At the tip of each drone arm, two identical pieces face each other round the tube, and each carries one motor. Design that piece. Datum: rotor axis on the tube's axis, x outward, z toward the motor.

- Tube: Ø55 carbon, ending at x = 38, with a 4.1 mm hole on top at x = -30.
- Motor: foot at z = 40, four M5 at (±19.8, ±19.8), a Ø44 pilot reaching 2 mm below the foot.
- Motor load: 312 N away from the tube, 19 N m about the rotor axis.
- Wires of 5.5, 5.5 and 3 mm leave the tube's end, turn up and run back between tube and motor, within 9 mm of the middle.
- End cover: sits on the face at x = 46, one M3 at y = 34.5, z = 5.25.
- A speed controller starts at x = -70.
- Outdoors, constant vibration. 720 a year.

The piece must grip a thin tube and still let wires pass under the motor. I mill it from 7075-T6, which gives the motor's screws strong threads; against vibration, these screws and the clamp's go in with thread lock. The piece is anodised, because bare aluminium corrodes against wet carbon.

A flange, 92 × 80 mm, stops 0.5 mm short of the middle, so two halves leave a 1 mm gap and really clamp. Its M5 holes are clear on one side and tapped on the other, so the same piece turned over is its own partner. A 4 mm dowel through the wall into the tube's hole keeps it from turning.

Above the flange the body steps in to 3 mm over the tube. Four pillars rise from there to the motor's foot, with the pilot's seat cut into them. They leave a passage 26.6 mm wide and 7.5 mm high under the pilot, enough for the 5.5 mm wires. A notch of the same width at the outer end lets the wires turn up. The M5 threads run 10.5 mm down the pillars.

CAD program (CadQuery, mm):

```python
"""Mount half."""

import math
import cadquery as cq

TUBE_D = 55
SPLIT = 0.5                                 # half the gap of a split clamp
SMALL_BLEND = 4.2
MOUNT_HALF = 46
MOUNT_SIDE = 40
MOUNT_TOP = 40
MOUNT_STEPS = [(10, 29), (20, 23)]          # each step: its foot, its half width
MOUNT_BACK, PILLAR, PILLAR_OUT = 30.5, 13, 34
MOUNT_SCREW, MOUNT_WINDOW, WIRE_NOTCH = (35, 34), (20, 24), 33
DOWEL_AT = -30
DOWEL_D = 4
MOTOR_PCD, MOTOR_PILOT = 56, 44
MOTOR_HOLE = MOTOR_PCD / 2 * math.sqrt(0.5)
CAP_SCREW = (34.5, 5.25)
PITCH = {3: 0.5, 4: 0.7, 5: 0.8, 6: 1}
CLEAR = {3: 3.4, 4: 4.5, 5: 5.5, 6: 6.6}


def tap(part, plane, points, d, depth):
    """Takes tapped holes out of the part. A thread is drilled two pitches deeper."""
    return (
        part.copyWorkplane(plane)
        .pushPoints(points).hole(d, depth)
        .pushPoints(points).hole(d - PITCH[d], depth + 2 * PITCH[d])
    )


def corners_of(x, y):
    return [(i * x, j * y) for i in (-1, 1) for j in (-1, 1)]


MOTOR_SCREWS = corners_of(MOTOR_HOLE, MOTOR_HOLE)
FLANGE_TOP = MOUNT_STEPS[0][0]

near, far = MOTOR_HOLE - PILLAR / 2, MOTOR_HOLE + PILLAR / 2
half = (
    cq.Workplane("XY", origin=(0, 0, SPLIT))
    .rect(2 * MOUNT_HALF, 2 * MOUNT_SIDE)
    .extrude(FLANGE_TOP - SPLIT)
    .edges("|Z").fillet(2)
)
for (foot, wide), top in zip(MOUNT_STEPS, (MOUNT_STEPS[1][0], MOUNT_BACK)):
    out = PILLAR_OUT + (3 if foot == FLANGE_TOP else 0)
    step = (
        cq.Workplane("XY", origin=(0, 0, foot))
        .rect(2 * MOUNT_HALF, 2 * wide)
        .extrude(top - foot)
        .pushPoints([(-MOTOR_HOLE, 0), (MOTOR_HOLE, 0)])
        .rect(PILLAR, 2 * out)
        .extrude(top - foot)
    )
    step = step.edges("|Z and (<Y or >Y)").fillet(3)
    step = (
        step.edges("|Z")
        .filter(lambda e: abs(e.Center().x) < far + 0.1 and abs(e.Center().y) < wide + 0.1)
        .fillet(SMALL_BLEND)
    )
    half = half.union(step)

# four pillars carry and centre the motor; the wires pass between them
pillars = (
    cq.Workplane("XY", origin=(0, 0, MOUNT_BACK))
    .pushPoints(corners_of(MOTOR_HOLE, (near + PILLAR_OUT) / 2))
    .rect(PILLAR, PILLAR_OUT - near)
    .extrude(MOUNT_TOP - MOUNT_BACK)
    .edges("|Z").fillet(3)
)
pilot = (
    cq.Workplane("XY", origin=(0, 0, MOUNT_BACK))
    .circle(MOTOR_PILOT / 2)
    .extrude(MOUNT_TOP - MOUNT_BACK)
)
half = half.union(pillars.cut(pilot))

window = cq.Workplane("XY").rect(*MOUNT_WINDOW).extrude(MOUNT_BACK).edges("|Z").fillet(SMALL_BLEND)
notch = (
    cq.Workplane("XY")
    .center(MOUNT_HALF, 0)
    .rect(2 * (MOUNT_HALF - WIRE_NOTCH), 2 * near)
    .extrude(MOUNT_BACK)
    .edges("|Z").fillet(SMALL_BLEND)
)
tube = cq.Workplane("YZ").circle(TUBE_D / 2).extrude(MOUNT_HALF, both=True)
half = half.cut(window).cut(notch).cut(tube)

motor_face = cq.Workplane("XY", origin=(0, 0, MOUNT_TOP))
flange_face = cq.Workplane("XY", origin=(0, 0, FLANGE_TOP))
back_face = cq.Workplane("XY", origin=(0, 0, MOUNT_BACK))
end_face = cq.Workplane("YZ", origin=(MOUNT_HALF, 0, 0))
screw_x, screw_y = MOUNT_SCREW

half = tap(half, motor_face, MOTOR_SCREWS, 5, 10.5)
half = tap(half, flange_face, [(-screw_x, -screw_y), (screw_x, -screw_y)], 5, FLANGE_TOP - SPLIT)
half = (
    half.copyWorkplane(flange_face)
    .pushPoints([(-screw_x, screw_y), (screw_x, screw_y)])
    .hole(CLEAR[5], FLANGE_TOP - SPLIT)
)
half = half.copyWorkplane(back_face).pushPoints([(DOWEL_AT, 0)]).hole(DOWEL_D - 0.02, 3.5)
half = tap(half, end_face, [CAP_SCREW], 3, 5.5)

result = half
```
